At a robot's elbow, a plate on each side passes the levelling motion from a rear rod to a front link. This is the near one. Datum: elbow axis; x forward, y up, z outward from the plate's inner face, in mm. The forearm moves 1 mm inside that face round the elbow axis, and 8 mm inside it at the rear bracket.

- Elbow cap: spigot 32, flange 66 seating at z = 6, six M3 screws on 52, the first at 50°.
- Link pin at (54.9, 123.3): link eye 14 wide, radius 21, middle at z = 16. Pin 13, head 20, outer end at z = 30.
- A tie bar to the other plate enters there from inside: 13 diameter to z = 9, with a 40 shoulder on the inner face.
- Rear rod bracket, seat at z = 8.5: M5 threads at (-81, 81) and (-81, 50), 6 mm dowel at (-81, 65.5).
- Loads: link 200 N, rod 300 N.
- 100 a year.

Three joints at the corners of a triangle suggest a triangular plate, 8.5 mm thick, with a window to save weight. I mill it from 6061-T6 and anodise it.

The link runs outside the plate, so a fork stands on the front corner, in one piece with it. Its slot is 15 mm wide for the 14 mm eye, and its outer ear is 6.5 mm thick, recessed for the pin's head. Cutting plate and fork from one block avoids a bolted joint in the levelling chain, where any slip would tilt the load.

The cap lies in a recess 66.4 mm across and 2.5 mm deep, which leaves 6 mm for its M3 threads. The bracket's two M5 screws come from the inner face with countersunk heads, so that nothing stands out toward the forearm, which passes 8 mm away there. A dowel beside them keeps the bracket from shifting.

CAD program (FreeCAD, mm):

```python
"""Near elbow plate. Here z counts from the robot's middle plane, so the plate's inner face lies at z = 30."""

import math
import FreeCAD as App
import Part
from FreeCAD import Vector


def polar(radius, angle, start=(0, 0)):
    return (start[0] + radius * math.cos(math.radians(angle)), start[1] + radius * math.sin(math.radians(angle)))


def ring(circle, count, first=0):
    return [polar(circle / 2, first + k * 360 / count) for k in range(count)]


APEX, APEX_ANGLE = 135, 66
APEX_PIN = polar(APEX, APEX_ANGLE)
LEAD = -0.5
CLEAR = {3: 3.4, 4: 4.5, 5: 5.5, 6: 6.6, 8: 9}
DOWEL = 6
CLEVIS_W = 28
CLEVIS_GAP = 15
PIN_HEAD = 20
PIN_HEAD_T = 2.5
PIN_SHOULDER = 13
HEAD_ROOM = 0.2
LINK_CLEVIS = 32
APEX_EAR = 23
APEX_SLOT = (170, 23)
TRIANGLE_IN, TRIANGLE_OUT, TRIANGLE_HUB = 30, 38.5, 35
TRIANGLE = ((34, -8), (31, 62, 60), (56, 108), (50, 140), (21, 134, 5), (17, 117, 6), (-90, 88, 5), (-90, 42, 5), (-62, 36, 40), (-28, 14))
TRIANGLE_WINDOW = ((-74, 69, 4.5), (26, 103, 4.5), (15, 62, 40), (17, 36, 9), (-14, 34, 20))  # its foot leaves a rim round the cap's recess
REAR_SCREWS, REAR_DOWEL = [(-81, 81), (-81, 50)], (-81, 65.5)
CAP_D = 66
CAP_SPIGOT = 32
CAP_SCREWS = ring(52, 6, 50)
CAP_SEAT, CAP_RECESS = TRIANGLE_OUT - 2.5, CAP_D + 0.4  # the caps are let into the plates, so that the upper links pass over them

Z = Vector(0, 0, 1)


def profile(corners, low, high):
    """A prism between two heights, its closed outline through corners (x, y) or (x, y, radius)."""
    points, turns = [Vector(c[0], c[1], low) for c in corners], []
    for k, (p, corner) in enumerate(zip(points, corners)):
        back = (points[k - 1] - p).normalize()
        on = (points[(k + 1) % len(points)] - p).normalize()
        size, half = (*corner, 0)[2], back.getAngle(on) / 2
        run = size / math.tan(half)
        middle = p + (back + on).normalize() * (size / math.sin(half) - size)
        turns.append((p + back * run, middle, p + on * run))
    edges = []
    for (start, middle, end), (after, _, _) in zip(turns, turns[1:] + turns[:1]):
        if (end - start).Length > 1e-6:
            edges.append(Part.Arc(start, middle, end).toShape())
        if (after - end).Length > 1e-6:
            edges.append(Part.makeLine(end, after))
    return Part.Face(Part.Wire(edges)).extrude(Z * (high - low))


def countersunk(d, through, x, y, z):
    """Clearance and 90 degree seat for an ISO 10642 screw, upwards from a face that looks down."""
    place = Vector(x, y, z)
    seat = Part.makeCone(1.12 * d, 0, 1.12 * d, place)
    return Part.makeCylinder(CLEAR[d] / 2, through, place).fuse(seat)


def disc(d, low, high, place=(0, 0)):
    """A cylinder between two heights."""
    return Part.makeCylinder(d / 2, high - low, Vector(*place, low))


def clevis(pin, inner, slot):
    """What is cut for a clevis whose inner face lies at that z: slot, pin hole, and the seat of the pin's head."""
    way, distance = slot
    outer = inner + CLEVIS_W
    gap = Part.makeBox(distance + 30, 100, CLEVIS_GAP, Vector(-30, -50, -CLEVIS_GAP / 2))
    gap.rotate(Vector(0, 0, 0), Z, way)
    gap.translate(Vector(*pin, inner + CLEVIS_W / 2))
    return [
        gap,
        disc(PIN_HEAD + 0.5, outer - PIN_HEAD_T - HEAD_ROOM, outer, pin),
        disc(PIN_SHOULDER, TRIANGLE_IN, outer, pin),
    ]


def elbow_plate():
    high = LINK_CLEVIS + CLEVIS_W

    # the seams of both cylinders are turned to lie inside the triangle
    hub = disc(2 * TRIANGLE_HUB, TRIANGLE_IN, high).rotated(Vector(0, 0, 0), Z, 90)
    ear = disc(2 * APEX_EAR, TRIANGLE_IN, high, APEX_PIN).rotated(Vector(*APEX_PIN, 0), Z, 180)
    plan = profile(TRIANGLE, TRIANGLE_IN, high).multiFuse([hub, ear]).removeSplitter()

    # upright edges where the triangle runs into the ear and the hub
    corners = []
    for e in plan.Edges:
        x, y = e.CenterOfMass.x, e.CenterOfMass.y
        if e.BoundBox.ZLength > 1 and (y < 110 and x > 40 or y > 135 and x < 40 or -40 < x < -25 and 12 < y < 20):
            corners.append(e)
    plan = plan.makeFillet(8, corners)
    plan = plan.cut(profile(TRIANGLE_WINDOW, TRIANGLE_IN, high))

    # the clevis stands on the apex
    slab = Part.makeBox(200, 250, TRIANGLE_OUT - TRIANGLE_IN, Vector(-100, -50, TRIANGLE_IN))
    stand = profile(((19, 108), (19, 150), (90, 150), (90, 100), (APEX_PIN[0], APEX_PIN[1] - APEX_EAR)), TRIANGLE_IN, high)
    plate = plan.common(slab.fuse(stand)).removeSplitter()

    for tool in clevis(APEX_PIN, LINK_CLEVIS, APEX_SLOT):
        plate = plate.cut(tool)
    plate = plate.cut(disc(CAP_RECESS, CAP_SEAT, TRIANGLE_OUT))
    plate = plate.cut(disc(CAP_SPIGOT, TRIANGLE_IN, CAP_SEAT))
    plate = plate.cut(Part.makeCone(CAP_SPIGOT / 2, CAP_SPIGOT / 2 - LEAD, -LEAD, Vector(0, 0, CAP_SEAT + LEAD)))
    for place in CAP_SCREWS:
        plate = plate.cut(disc(3, TRIANGLE_IN, CAP_SEAT, place))
    return plate


plate = elbow_plate()
for x, y in REAR_SCREWS:
    plate = plate.cut(countersunk(5, 10, x, y, TRIANGLE_IN))
plate = plate.cut(disc(DOWEL, TRIANGLE_IN, TRIANGLE_OUT, REAR_DOWEL))

result = plate.removeSplitter()
Part.show(result)
```
